Each headlamp of an outdoor robot sits in an opening in the front panel. This part carries the lamp and its hood and closes the opening. All positions are from the lamp's axis.

- Front panel: flat steel, with a 44 mm round opening and four M4 threads on a 46 mm square.
- Lamp: a 42 mm body behind the part, with a 20 mm lens that looks forward through it. Two M4 threads in the lamp's face lie 15.5 mm left and right.
- Hood: steel tube, 50 mm outside and 46 mm inside, standing square on the front and permanently joined.
- Rain and hose splash; the joints to the panel and to the lamp's face are bedded in sealant.
- The lamp weighs 70 g.
- 240 a year.

Everything here lies in one plane, so a laser-cut plate does the job. I take 3 mm S235, because the steel hood can then be welded straight on and the pair coated together.

The plate is 58 mm square. That covers the 44 mm opening with 7 mm to spare on each side for sealant, and leaves 4 mm outside the hood's foot for the weld. The four panel screws sit in the corners, 32.5 mm from the axis, where a 7.6 mm screw head still clears the hood by 3.7 mm. Their 4.5 mm holes leave 3.75 mm to the edge.

The lens gets a 20.5 mm hole. The two lamp screws come from the front, inside the hood, and 3 mm of metal remains between their holes and the lens. Corners are rounded to 6 mm.

The model, in build123d:

```python
"""Lamp flange."""

from math import cos, radians, sin
from build123d import *

HULL_T = 3
LAMP_FLANGE = 58
LAMP_SCREWS = 46
LAMP_FIX = 31


def ring(pcd, count, start=0):
    return [(pcd / 2 * cos(radians(start + 360 * k / count)), pcd / 2 * sin(radians(start + 360 * k / count))) for k in range(count)]


def corners(w, h, at=(0, 0)):
    return [(at[0] + i * w / 2, at[1] + j * h / 2) for i in (-1, 1) for j in (-1, 1)]


with BuildPart() as flange:
    with BuildSketch():
        RectangleRounded(LAMP_FLANGE, LAMP_FLANGE, 6)
        Circle(20.5 / 2, mode=Mode.SUBTRACT)
        with Locations(*corners(LAMP_SCREWS, LAMP_SCREWS)):
            Circle(4.5 / 2, mode=Mode.SUBTRACT)
        with Locations(*ring(LAMP_FIX, 2)):
            Circle(4.5 / 2, mode=Mode.SUBTRACT)
    extrude(amount=HULL_T)

result = flange.part
```
